Needed: one lid a year for the head of a walking robot. It carries a laser scanner on top and a circuit board underneath, and lifts off with both.

Positions are from the centre of the head, x forward:
- The head's walls measure 100 × 88 mm outside. Its side plates are 6 mm thick, with M2 threads in their top edges at x ±38, y ±41.
- Scanner: 50 × 50 mm base, 160 g, with M3 threads at (20, 20) and (−20, −20), open downward.
- Board: 80 × 64 mm, centred at x 0.5, with holes at ±35 and ±27 from its own centre. It hangs on M3 standoffs 10 mm long, pressed in flush with the lid's top, that need 4.2 mm holes.
- The top stays free of projecting screw heads round the scanner.

Everything here fastens to one flat surface, so the roof is a 100 × 88 mm plate of 6061, laser-cut and drilled, that covers the walls' edges.

I make it 3 mm thick. The countersinks for the four M2 edge screws are about 1 mm deep and leave 2 mm under the heads, and the pressed standoffs get a firm seat.

The scanner is screwed on from below through two 3.4 mm holes. Their 3 mm high heads fit in the 7 mm space above the board, but the board then covers them, so the scanner goes on first. The four 4.2 mm standoff holes lie outside the scanner's base, where the press can reach them from both sides.

The model, in FreeCAD:

```python
"""Head roof."""

import FreeCAD as App
import Part
from FreeCAD import Vector

CLEARANCE = {2: 2.4, 3: 3.4, 4: 4.5}
SUNK_HEAD = {2: (4.5, 1.24), 3: (6.72, 1.86), 4: (8.96, 2.48)}  # ISO 10642: across, high
HEAD_FRONT = 50
HEAD_BACK = -50
HEAD_W = 88
FRONT_T, BACK_T, SIDE_T, ROOF_T = 2, 3, 6, 3
HEAD_SCREW_Y = (HEAD_W - SIDE_T) / 2
ROOF_SCREW_X = (HEAD_BACK + 12, HEAD_FRONT - 12)
ROOF_SPOTS = [(x, s * HEAD_SCREW_Y) for x in ROOF_SCREW_X for s in (1, -1)]
SCANNER_SPOTS = [(20, 20), (-20, -20)]
STANDOFF_D = 4.2
BOARD_HOLES = [(x, y) for x in (35, -35) for y in (27, -27)]
HEAD_BOARD_X = (HEAD_BACK + BACK_T + HEAD_FRONT - FRONT_T) / 2
HEAD_STANDOFFS = [(HEAD_BOARD_X + x, y) for x, y in BOARD_HOLES]


def drilled(shape, spots, d):
    return shape.cut([Part.makeCylinder(d / 2, ROOF_T, Vector(x, y, 0)) for x, y in spots])


def coned(shape, spots, d, mouth):
    high = (mouth - d) / 2
    return shape.cut(
        [Part.makeCone(d / 2, mouth / 2, high, Vector(x, y, ROOF_T - high)) for x, y in spots]
    )


def countersunk(shape, spots, size):
    shape = drilled(shape, spots, CLEARANCE[size])
    return coned(shape, spots, CLEARANCE[size], SUNK_HEAD[size][0])


part = Part.makeBox(HEAD_FRONT - HEAD_BACK, HEAD_W, ROOF_T, Vector(HEAD_BACK, -HEAD_W / 2, 0))
part = countersunk(part, ROOF_SPOTS, 2)
part = drilled(part, SCANNER_SPOTS, CLEARANCE[3])
part = drilled(part, HEAD_STANDOFFS, STANDOFF_D)

result = part
Part.show(result)
```
